Please close the side bay of a mobile robot, so that no one looking or reaching into the scanner slot gets at relays and wiring. Datum: the wheel axle's line for y, the robot's middle for x, the floor for z. A frame rail along the top has its outer face at x = 240 and its middle at z = 315, with M6 slot nuts at y = −120, 0 and 120. Relays behind reach x = 227. A wheel guard, 178 mm wide and 187 mm high, pokes out through the cover's plane to x = 258. Towards both ends the neighbouring liners have their inner faces at x = 204.5, starting at y = ±196, and are screwed to this part with M4 at y = ±208, z = 145 and 205. The band from z = 125 to 225 must be closed. The shell's inside is at x = 265, the edge of its ledge (z = 160 to 163) at x = 260, and the deck plate's underside at z = 330. Two hangers for the upper shell come down outside the rail at x = 269, as far as z = 239, between y = ±113 and ±207. Handling loads only. 80 a year, two per robot.

The cover has to stand outside the relays at its middle and tuck behind the liners at its ends. I bend it from 1 mm aluminium: a flat face on the rail at x = 240, two 45 degree slopes back, and two end flanges that lie against the liners over 24 mm.

The middle of the face runs up to z = 328 so that it hangs on the rail by three M6 screws. The slopes and flanges stay 100 mm high, the height of the band.

A notch in the lower edge, 182 mm wide and up to z = 189, straddles the wheel guard with 2 mm all round. The cover can then come off sideways with the guard in place, once the shells, the two shell hangers on that side and both neighbouring liners are off; the hangers stand in front of its upper corners, and the liners lie outside its end flanges and hold them in.

The end flanges take M4 clinch nuts, because their inner side is out of reach once the cover hangs. Both ends are alike, so one part fits left and right. It shows in the slot and is powder-coated black.

The part in CadQuery (millimetres):

```python
"""Side cover. It hangs on the tie rail, and straddles the wheel guard.

The origin is on the robot's middle and the axle's line, at the band's middle, 175 above the floor.
"""

import math

import cadquery as cq

FLOOR_Z = 40
FLOOR_T = 3
FLOOR_TOP = FLOOR_Z + FLOOR_T
BAR = 30
CROSS_LENGTH = 480
POST_LENGTH = 227
RAIL_TOP = FLOOR_TOP + BAR
POST_TOP = RAIL_TOP + POST_LENGTH
CLEAR = {3: 3.4, 4: 4.5, 5: 5.5, 6: 6.6, 8: 9}  # clearance holes
CLINCH = {4: (5.4, 7.9, 2), 5: (6.4, 8.7, 2), 6: (8.7, 11, 4)}  # shank, body, height
GUARD_HALF = 88
GUARD_H = 143
LINER_T = 1
LINER_R = 1.5
LINER_Z = (125, 225)
LINER_X = 205
LINER_BOLT_Z, LINER_MID, LAP_Y, LAP = (145, 205), sum(LINER_Z) / 2, 208, 24
COVER_X, COVER_HALF, COVER_TOP, COVER_BOLT_Y = CROSS_LENGTH / 2, 155, 328, (-120, 0, 120)

LINER_H = LINER_Z[1] - LINER_Z[0]

out, back, top = COVER_X + LINER_T / 2, LINER_X - LINER_T, COVER_TOP - LINER_MID
half = [(out, COVER_HALF), (back, COVER_HALF + out - back), (back, LAP_Y + LAP / 2)]

# The +y half of the folded band: its middle line moved half a thickness to each side,
# with the corners mitred for the 45 degree bends.
t = LINER_T / 2
mitre = t * math.tan(math.radians(22.5))
(x1, y1), (x2, y2), (x3, y3) = half
front_bends = [(x1 + t, y1 + mitre), (x2 + t, y2 + mitre)]
back_bends = [(x1 - t, y1 - mitre), (x2 - t, y2 - mitre)]
section = (
    [(x1 + t, 0), *front_bends, (x3 + t, y3)]
    + [(x3 - t, y3), *back_bends[::-1], (x1 - t, 0)]
)


def bend_edges(*corners):
    """Selects the upright edges at these corners of the section."""
    first, second = [cq.selectors.NearestToPointSelector((x, y, 0)) for x, y in corners]
    return first + second


band = (
    cq.Workplane("XY")
    .polyline(section)
    .close()
    .extrude(LINER_H / 2, both=True)
    .edges(bend_edges(front_bends[0], back_bends[1]))
    .fillet(LINER_R + LINER_T)
    .edges(bend_edges(back_bends[0], front_bends[1]))
    .fillet(LINER_R)
    .mirror("XZ", union=True)
)

face = cq.Workplane("YZ", origin=(COVER_X, 0, 0))
plate = (
    face.center(0, top / 2)
    .rect(2 * (COVER_HALF - 4), top)
    .extrude(LINER_T)
    .edges("|X and >Z")
    .fillet(5)
)
guard_opening = (
    cq.Workplane("YZ", origin=(COVER_X, 0, -LINER_H / 2))
    .rect(2 * (GUARD_HALF + 3), 2 * (FLOOR_TOP + GUARD_H + 3 - LINER_Z[0]))
    .extrude(LINER_T)
    .edges("|X")
    .fillet(4)
)
rail_holes = (
    cq.Workplane("YZ", origin=(COVER_X, 0, 0))
    .pushPoints([(y, POST_TOP + BAR / 2 - LINER_MID) for y in COVER_BOLT_Y])
    .circle(CLEAR[6] / 2)
    .extrude(LINER_T)
)

# Where a liner laps on a side cover.
lap_holes = (
    cq.Workplane("YZ", origin=(LINER_X + LINER_T / 2, 0, 0))
    .pushPoints([(sy * LAP_Y, z - LINER_MID) for sy in (1, -1) for z in LINER_BOLT_Z])
    .circle(CLINCH[4][0] / 2)
    .extrude(-3 * LINER_T)
)

cover = band.union(plate).cut(guard_opening).cut(rail_holes).cut(lap_holes)

result = cover
```
